The top and nose of a small finger brake on a haptic glove are open for assembly, and this piece closes them against dust and fingers; there are five to a glove, 250 a year. Seen from the side, with x forward from the rear and z up from the floor, the brake's two side plates are 50 mm long and 22.5 high, with a nose that leans back 6 mm and a top corner of 12 mm radius, and their inner faces stand 13.6 mm apart. An 18 mm wheel turns about (35, 11.5), a strip leaves the nose below z = 7.4, and two 3.6 mm posts cross at (5, 18.3) and (18, 18.3), each with a free length of 4 mm between shoulders at mid-width.

Nothing loads this piece but a stray finger, so I want no screws for it. Two eyes with 3.9 mm bores slip over the posts, and at 3.7 mm thick they are trapped between the shoulders once the side plate is on.

The band follows the side plates' outline, so that the outside is flush. It is 1.2 mm thick, which leaves 0.8 mm over the wheel. Its width of 13.3 mm leaves 0.15 mm on each side for print error and paint. In front it stops at z = 7.5, just above the strip's way out.

It is printed in PA12, like a bent strip with two rings under it, and painted gloss white. A mould would gain little at 250 a year, and the outline may still change with the brake.

The model, in OpenSCAD:

```openscad
// Arch band.

$fn = 96;

ARCH_L = 50;
ARCH_W = 16;
ARCH_H = 22.5;
ARCH_RAKE = 6;
ARCH_R = 12;
ARCH_WALL = 1.2;
ARCH_IN = ARCH_W / 2 - ARCH_WALL;
CHEEK_SCREWS = [[5, 18.3], [18, 18.3]];
MOUTH_H = 2.6;
STRIP_T = 0.5;
COIL_GAP = 0.1;
COIL_HALVES = 5;
SPOOL_AT = [35, 11.5];
DRUM_D = 10;
COIL_STEP = (STRIP_T + COIL_GAP) / 2;
EXIT_Z = SPOOL_AT[1] - DRUM_D / 2 - (COIL_HALVES - 1) * COIL_STEP - STRIP_T;
MOUTH_TOP = EXIT_Z + MOUTH_H;
eps = 0.01;

// The arch from the side; inset moves its top and its nose in.
// back extends it behind x = 0.
module arch_outline(inset = 0, back = 0) {
    slant = norm([ARCH_RAKE, ARCH_H]) / ARCH_H;
    nose_z = ARCH_H - ARCH_R;
    nose_x = ARCH_L - ARCH_RAKE * nose_z / ARCH_H - ARCH_R * slant;
    intersection() {
        hull() {
            polygon([[-back, 0], [ARCH_L - inset * slant, 0], [-back, ARCH_H - inset]]);
            translate([nose_x, nose_z]) circle(r = ARCH_R - inset);
        }
        // the nose circle reaches below the base
        translate([-back - 1, 0]) square([ARCH_L + back + 2, ARCH_H + 1]);
    }
}

module band() {
    rotate([90, 0, 0]) {
        linear_extrude(height = 2 * (ARCH_IN - 0.15), center = true)
            difference() {
                arch_outline();
                arch_outline(ARCH_WALL, back = eps);
                translate([-1, -1])
                    square([ARCH_L + 2, MOUTH_TOP + 0.1 + 1]);
            }
        // eyes on the body's posts
        linear_extrude(height = 2 * 1.85, center = true)
            for (p = CHEEK_SCREWS)
                translate(p)
                    difference() {
                        circle(r = 3.2);
                        circle(r = 1.95);
                    }
    }
}

band();
```
